The last motor of a robot wrist sticks out of the back of its tilting housing and needs a watertight hood.

- Datum: the housing's flat rear face and the motor's axis.
- The motor stands out 84 mm; its angled plug reaches 117 mm. The motor measures 110 mm across its corners.
- Two leads, 9 and 7 mm thick, run from the plug along a flat of the motor, 50 mm from its axis, and leave through the housing.
- The face is a ring from 140 to 174 mm across. It can take M6 threads and a flat rubber gasket, 1.6 mm thick when squeezed.
- The housing tilts ±120° about a cross axis 58 mm in front of the face. A wall of the wrist stands 199 mm from that axis, and nothing may touch it.
- Water, marble grit and the odd knock; IP67.
- The hood comes off for service of the motor.
- 40 a year.

Everything to be covered is round or fits in a circle, and 40 a year would not pay for a drawing die. So the hood is spun from 2 mm DC01 sheet over a mandrel, in one piece and without a seam to leak.

Inside it is 120 mm deep. With the gasket, that leaves about 4.5 mm behind the plug. The end face then lies 182 mm from the tilt axis. Its rounded corner swings at about 191 mm, clear of the wall at 199.

The inner radius grows from 62 mm at the closed end to 66 mm at the mouth, which clears the motor's corners and, by about 3 mm, the leads on its flat, and lets the hood slide off the mandrel. As the leads leave through the housing, the hood needs no opening for them. A flat rim 172 mm across covers the gasket. It has six holes for M6 on a 158 mm circle, drilled in a jig after spinning. Paint protects the steel.

The model, in OpenSCAD:

```openscad
/* Motor hood. Z runs along the motor's axis toward the housing: 0 is the outside of the closed end, and 122 the rim's face, which the gasket keeps 1.6 off the housing's rear face. */

$fn = 96;

CLEAR = 6.6;                                  // for M6
HOOD_SCREWS = [for (k = [0:5]) 79 * [cos(60 * k), sin(60 * k)]];
HOOD_WALL = 2;
HOOD_BEND = 4;
HOOD_PATH = [[0, 2], [62, 2], [66, 122], [86, 122]];
HOLE_DEPTH = 3;

rim = HOOD_PATH[3];
eps = 0.5;

// The mandrel's half section, drawn past the axis and the rim.
module mandrel(path, wall, bend) {
    past = 20;
    end = path[len(path) - 1];
    hollow = bend + wall;
    offset(r = bend) offset(delta = -bend)
        offset(r = -hollow) offset(delta = hollow)
            polygon([
                [-past, path[0][1]],
                path[1],
                path[2],
                [end[0] + past, end[1]],
                [end[0] + past, end[1] + past],
                [-past, end[1] + past]
            ]);
}

// Half the section of a spun shell: the wall lies to the right of the path on its mandrel.
module shell_section(path, wall, bend) {
    end = path[len(path) - 1];
    intersection() {
        difference() {
            offset(delta = wall) mandrel(path, wall, bend);
            mandrel(path, wall, bend);
        }
        translate([0, -1]) square([end[0], end[1] + 2]);
    }
}

difference() {
    rotate_extrude($fn = 180)
        shell_section(HOOD_PATH, HOOD_WALL, HOOD_BEND, $fn = 48);
    for (p = HOOD_SCREWS)
        translate([p[0], p[1], rim[1] - HOLE_DEPTH])
            cylinder(d = CLEAR, h = HOLE_DEPTH + eps);
}
```
